An electrician opens this cover to reach the 480 V terminals of a flameproof motor in a solvent or paint plant, and an explosion inside must not get past it. It closes a cast-iron box whose flat rim is 107 mm square outside with 8 mm corners, and 79 mm square inside with 14 mm corners; measured from the rim's centre, four M5 threads, 10 mm deep, lie 46 mm out both ways, live studs stand 1 mm above the rim's face, and 40 mm is free above it. The cover must hold 15 bar, with a joint at least 12.5 mm long from inside to outside, 8 mm from inside to any screw hole, and a gap of 0.2 mm at most. We need 5,000 a year for five years, and low tooling cost matters more than weight.

The joint and the 15 bar set most of this shape. I chose sand-cast iron because it needs only a pattern, not a large die. The joint face carries 2 mm of stock and is milled flat, since a cast surface wouldn't hold the gap.

- **Joint:** 13.5 mm remains between the opening and the 0.4 mm edge chamfer. The hollow's 14 mm corners leave about 12 mm to the screw holes; square ones would leave 6.6 mm, under the 8 asked.
- **Hollow:** 9 mm deep, it leaves 8 mm above the live studs. A flat underside would hit them.
- **Panel:** 6.5 mm thick. As a clamped 78 mm square it sees 0.308 × 1.5 × 78²/6.5² = 67 MPa. The top is sunk 2.5 mm there to save iron.
- **Screws:** 1.5 MPa × 79² = 9.4 kN, or 2.3 kN each. The corners keep the full 18 mm height, and 6 mm counterbores leave 12 mm under the heads, so M5 x 20 screws engage 8 mm.

The sides lean 1.5° and the hollow 3°, to release from the sand.

CAD program (CadQuery, mm):

```python
"""Lid."""

import math

import cadquery as cq

SAND_STOCK = 2
SAND_DRAFT = 1.5
CLEAR = {4: 4.5, 5: 5.5, 8: 9}
SINK_D, SINK_DEEP = 9.5, 6  # counterbore for M5 socket screws
BREAK = 0.4  # chamfer on cut edges that a hand meets
CORNER = 8
BOX_WIDE = 107
LID_HIGH = 18
LID_SCREWS = 92
LID_WIDE, DISH_WIDE, PANEL_WIDE, DISH_DEEP = BOX_WIDE + 0.5, 101, 76, 2.5
ROOM_WIDE = 79
ROOM_CORNER = 14
LID_ROOM = 9


def drafted(side, corner, z, high, draft):
    """A rounded square block that starts at z and narrows over its height."""
    inset = abs(high) * math.tan(math.radians(draft))
    start, end = (
        cq.Sketch()
        .rect(side - 2 * d, side - 2 * d)
        .vertices()
        .fillet(corner - d)
        .reset()
        .moved(cq.Location((0, 0, level)))
        for d, level in ((0, z), (inset, z + high))
    )
    return cq.Workplane("XY").placeSketch(start, end).loft(ruled=True)


def screw_cones(r_low, r_high, z, high):
    """A cone at each of the lid's screws."""
    cone = cq.Solid.makeCone(r_low, r_high, high)
    return (
        cq.Workplane("XY", origin=(0, 0, z))
        .rarray(LID_SCREWS, LID_SCREWS, 2, 2)
        .eachpoint(lambda loc: cone.moved(loc), True)
    )


def lid_casting():
    parting = LID_HIGH - DISH_DEEP
    lid = drafted(LID_WIDE, CORNER, parting, DISH_DEEP, SAND_DRAFT).union(
        drafted(LID_WIDE, CORNER, parting, DISH_DEEP - LID_HIGH - SAND_STOCK, SAND_DRAFT)
    )
    lid = lid.faces(">Z").edges().fillet(1.2)

    # sunk panel between the screws' pads
    dish = (
        cq.Workplane("XY", origin=(0, 0, parting))
        .rect(PANEL_WIDE, PANEL_WIDE)
        .workplane(offset=DISH_DEEP)
        .rect(DISH_WIDE, DISH_WIDE)
        .loft(ruled=True)
        .cut(screw_cones(CORNER + 1, CORNER - 1, parting, DISH_DEEP))
    )
    room = drafted(ROOM_WIDE, ROOM_CORNER, -SAND_STOCK, LID_ROOM + SAND_STOCK, 3)
    return (
        lid.cut(dish)
        .cut(room)
        .faces(cq.selectors.NearestToPointSelector((0, 0, LID_ROOM)))
        .edges()
        .fillet(3)
    )


stock = cq.Workplane("XY").rect(2 * BOX_WIDE, 2 * BOX_WIDE).extrude(-2 * SAND_STOCK)
lid = lid_casting().cut(stock)
lid = lid.newObject(lid.faces("<Z").val().outerWire().Edges()).chamfer(BREAK)
lid = (
    lid.copyWorkplane(cq.Workplane("XY", origin=(0, 0, LID_HIGH)))
    .rarray(LID_SCREWS, LID_SCREWS, 2, 2)
    .cboreHole(CLEAR[5], SINK_D, SINK_DEEP)
)
lid = lid.cut(screw_cones(SINK_D / 2, SINK_D / 2 + BREAK, LID_HIGH - BREAK, BREAK))

result = lid
```
